On top of a toy robot's head sits a red crest, which is also the window for its infrared receiver: signals at 940 nm must reach it from every side. In mm from the floor under the neck (y backward), the head has a slot 7.5 wide from y = -9.7 to 11.2, its top is at z = 75.1, and inside are a shelf and two rails at z = 71.5, while the shell's underside comes down to z = 72.9 at 4.6 from the middle. The receiver, 5 wide, 7 long and 3 high with a lens 1.5 higher, lies from y = -2 to 5 on z = 71.65; a thumb may press the crest with 30 N, it must not pull out, and 200,000 are needed a year.

Infrared has to pass the piece while the eye sees red, so I mould it in tinted polycarbonate, which is also tough under a thumb, in a polished tool.

It is a hollow cap, open below, 7.2 mm wide and 20.5 long, with walls of 1.05 mm. That leaves 5.1 mm inside, a close fit that centres the 5 mm receiver without extra ribs. The roof is an arc that peaks at z = 77.2, right over the lens. Its inside is at 76.15 there, level with the lens's top, so the upper 1 mm of the lens looks out above the head all round.

A flange stands out 1 mm on each side over the middle 7 mm. Its top is at z = 72.65, under the shell, so the crest cannot be pulled out and needs no cement to the head. The side walls come down on the shelf and rails, and take the thumb's push there.

CAD program (CadQuery, mm):

```python
"""Green crest."""

import math
import cadquery as cq

DRAFT = 0.6
HALF, FRONT, REAR, UNDERSIDE = 3.6, -9.5, 11, 71.6
GREEN_CREST_TOP = ((-10.5, 73.9), (1.5, 77.2), (12, 74.6))
CREST_WALL, CREST_FLANGE = 1.05, (1, 3.5, 1.05)  # flange: standing out, half length, thickness


def crest_plan(z, inset):
    """The outline at height z, with its rear corners rounded."""
    half, front, rear = HALF - inset, FRONT + inset, REAR - inset
    end = max(0.6 - inset, 0.1)
    bend = end * (1 - math.sqrt(0.5))
    return (
        cq.Workplane("XY", origin=(0, 0, z))
        .moveTo(-half, front)
        .lineTo(half, front)
        .lineTo(half, rear - end)
        .threePointArc((half - bend, rear - bend), (half - end, rear))
        .lineTo(-half + end, rear)
        .threePointArc((-half + bend, rear - bend), (-half, rear - end))
        .close()
        .val()
    )


def body(wall):
    start, middle, end = [(y, z - wall) for y, z in GREEN_CREST_TOP]
    narrowing = (80 - UNDERSIDE) * math.tan(math.radians(DRAFT))
    prism = cq.Solid.makeLoft(
        [crest_plan(UNDERSIDE, wall), crest_plan(80, wall + narrowing)], True
    )
    return (
        cq.Workplane("YZ")
        .moveTo(*start)
        .threePointArc(middle, end)
        .lineTo(end[0], 60)
        .lineTo(start[0], 60)
        .close()
        .extrude(6, both=True)
        .intersect(cq.Workplane(obj=prism))
    )


out, half_length, thick = CREST_FLANGE
crest_flange = cq.Workplane("XY", origin=(0, 0, UNDERSIDE)).box(
    2 * (HALF + out), 2 * half_length, thick, centered=(True, True, False)
)

crest = body(0).union(crest_flange).cut(body(CREST_WALL))

result = crest
```
